A tall column that swings heavy furnace parts aside is steadied by a portal of 200 mm square members, and a brace on each side of the portal's middle keeps it from racking. The brace's foot stands on the lower beam, 3,670 above ground and centred 1,210 from the middle; its head meets the upper beam's underside, at 5,200 and 490 from the middle, and a level tie 200 deep joins its outer side to the portal's post at 4,680. Both beams have a flat 170 wide between their rounded edges, and the column pushes the upper beam sideways with up to 21 kN (3.6 t × 9.81 × 1.18 m / 1.98 m); 60 are needed a year.

Upright posts alone would resist the column's push by bending. A sloping brace turns that push into a force along its own length, which moves the portal far less.

I saw it from hollow section in structural steel. It rises 1,530 over a run of 720, so it is 1,691 long on its centreline and leans 25 degrees. Both ends are cut level and lie flat on the beams.

The section is 150 x 150 x 8. At 150 wide it stays within the beams' 170 mm flats, so the welds do not run onto the rounded edges. Strength does not set the size: even if one brace took the whole 21 kN, it would carry 21 / sin 25.2° = 49 kN on about 4,430 mm², or 11 MPa. The section is there for stiffness, and its flat outer side gives the tie a full seat.

The part in build123d (millimetres):

```python
"""Portal brace, drawn upright: z = 0 is the middle of its foot, on its centreline, and +x is the side toward the portal's middle, to which it will lean."""

from math import atan2, cos, hypot, sin
from build123d import *

UP = (0, 0, 1)
RIGHT = (1, 0, 0)
BACK = (0, 1, 0)
WAY = {"X": RIGHT, "Y": BACK, "Z": UP}
CUT = Mode.SUBTRACT
BEAM = 200
FRAME_Z = 3670
PORTAL_Z = 5400
KNEE_RUN = 720
KNEE_RISE = PORTAL_Z - BEAM - FRAME_Z


def across(axis, level):
    return {"X": Plane.YZ.offset(level), "Y": Plane.XZ.offset(-level), "Z": Plane.XY.offset(level)}[axis]


def box_tube(u, v, wall, lo, hi, axis="Z"):
    """A hollow section with its drawn corners."""
    with BuildSketch(across(axis, lo)) as sketch:
        RectangleRounded(u, v, 1.5 * wall)
        RectangleRounded(u - 2 * wall, v - 2 * wall, wall / 2, mode=CUT)
    extrude(sketch.sketch, hi - lo, dir=WAY[axis])


def brace(u, v, wall, run, rise, foot, head):
    """A hollow section along z that will lean by run over rise. Each end is mitred to sit "level" or "plumb"."""
    length, lean = hypot(run, rise), atan2(run, rise)
    faces = {"level": (-sin(lean), 0, cos(lean)), "plumb": (cos(lean), 0, sin(lean))}
    box_tube(u, v, wall, -3 * u, length + 3 * u)
    split(bisect_by=Plane((0, 0, 0), z_dir=faces[foot]), keep=Keep.TOP)
    split(bisect_by=Plane((0, 0, length), z_dir=faces[head]), keep=Keep.BOTTOM)


with BuildPart() as p:
    brace(150, 150, 8, KNEE_RUN, KNEE_RISE, "level", "level")

result = p.part
```
